- Shuts one slot of a motor's wound stator toward the rotor, and keeps the two coils in that slot apart. They belong to a 310 V supply.
- 120,000 a year, twelve to a motor.
- Section, as radius from the motor's axis and distance from the slot's middle: the slot's mouth is 3 mm wide. Behind it, film liner covers two sloping shoes, from (36.6, 1.6) to (37.8, 4.4) on each side. The liner's floor is at 53.75.
- The finished coils leave a lane 3 mm wide down the middle. Their front faces slope from (38.4, 4.6), beside the liner, to (39.2, 1.5), at the lane.
- The liner is 50.5 mm long, 2.5 longer than the steel at each end.
- It is pushed in from one end after winding, must not scrape the wire, and is then varnished in place.
- The winding runs hot.

A head to close the mouth and a thin blade to part the coils make a T-shaped section. I mould it in flame-retardant, glass-filled nylon, which insulates and is stiff enough to be pushed 50 mm along a slot.

The head is 7.8 mm wide. Its front slopes match the shoes, so it rests on the liner's lips and cannot fall into the rotor's gap. It has about 0.5 mm of room at each side. The back of the head is at radius 38.2 at its edges (`WEDGE_BACK`), which pass 0.4 mm in front of the coils and are 0.6 mm thick. With the back at 38.5 they would be sturdier, but would pass only 0.1 mm in front of the coils, which wound wire and a moulding can easily use up, so the wedge might scrape the wire.

The blade is 1 mm thick, which leaves 1 mm to the coil on either side as it slides in. It reaches radius 53.3, just short of the liner's floor, so it separates the coils over their whole depth. Its root is rounded R0.5.

The wedge is as long as the liner, so the barrier extends past the steel at both ends. Both ends come to a shallow point, to find their way in.

CAD program (build123d, mm):

```python
"""Slot wedge. Its head lies on the liner's lips and shuts the slot's mouth; its blade parts the two coils. X is radial, Y runs along the slot."""

from math import atan2, cos, degrees, radians, sin, tan
from build123d import *

CORE_DRAFT = 3
SHEET = 0.35
SHEETS = 130
STACK_L = SHEET * SHEETS
SLOTS = 12
SLOT_ANGLE = 360 / SLOTS
STATOR_TURN = SLOT_ANGLE / 2  # a slot, not a tooth, lies on the level
TOOTH_W = 10.5
SHOE_BACK = 37.5
SHOE_TIP = 35.5
SLOT_BOTTOM = 54
SLOT_MOUTH = 3
LINER_T, LINER_LIP = 0.25, 3.2  # the lips cover the shoes' backs up to the slot's mouth
INSULATOR_T = 2.5
LINER_L = STACK_L + 2 * INSULATOR_T
WEDGE_W, WEDGE_BACK, WEDGE_BLADE, WEDGE_TIP, WEDGE_NOSE = 7.8, 38.2, 1, 53.3, 1  # the head's rear edges clear the coils by 0.4
WEDGE_ROOT_R = WEDGE_BLADE / 2


def polar(r, angle):
    return r * cos(radians(angle)), r * sin(radians(angle))


def turned_by(point, angle):
    """A corner (x, y, and perhaps a radius) turned about the origin."""
    c, s = polar(1, angle)
    return (point[0] * c - point[1] * s, point[0] * s + point[1] * c, *point[2:])


def lean(height, angle):
    return height * tan(radians(angle))


def outline(corners, plane=Plane.XY):
    """A polygon; a corner's third value rounds it."""
    with BuildSketch() as shape:
        Polygon(*[corner[:2] for corner in corners], align=None)
        for x, y, radius in (corner for corner in corners if len(corner) == 3):
            fillet(shape.vertices().sort_by_distance((x, y, 0))[0], radius)
    face = shape.face()
    return plane * (face if face.normal_at().Z > 0 else -face)


SHOE_HALF = SHOE_TIP * tan(radians(STATOR_TURN)) - SLOT_MOUTH / 2 / cos(radians(STATOR_TURN))
SHOE_ANGLE = degrees(atan2(SHOE_HALF - TOOTH_W / 2, SHOE_BACK - SHOE_TIP))  # between the flank and the shoe's back


def flank(x):
    """A point on the lower flank of the slot that lies along X."""
    return turned_by((x, TOOTH_W / 2), -STATOR_TURN)


def shoe(along, off=0):
    """A point on the back of that flank's shoe, or off it in the slot."""
    (x, y), (dx, dy) = flank(SHOE_BACK), turned_by((along, -off), 180 - SHOE_ANGLE - STATOR_TURN)
    return x + dx, y + dy


def across(points):
    """The same points on the slot's other side."""
    return [(x, -y, *radius) for x, y, *radius in reversed(points)]


root, blade, half = shoe(LINER_LIP, LINER_T), WEDGE_BLADE / 2, LINER_L / 2
wing = (root[0] + lean(WEDGE_W / 2 + root[1], 90 - SHOE_ANGLE - STATOR_TURN), -WEDGE_W / 2)
side = [root, wing, (WEDGE_BACK, -WEDGE_W / 2), (WEDGE_BACK + lean(WEDGE_W / 2, CORE_DRAFT), -blade, WEDGE_ROOT_R), (WEDGE_TIP, -blade)]
with BuildPart() as wedge:
    extrude(outline(side + across(side), Plane.XZ), amount=half, both=True)
    with BuildSketch(Plane.YZ):  # both ends are pointed, to find their way in
        Polygon((-half, 0), (WEDGE_NOSE - half, -WEDGE_W), (half - WEDGE_NOSE, -WEDGE_W), (half, 0), (half - WEDGE_NOSE, WEDGE_W), (WEDGE_NOSE - half, WEDGE_W), align=None)
    extrude(amount=SLOT_BOTTOM, mode=Mode.INTERSECT)

result = wedge.part
```
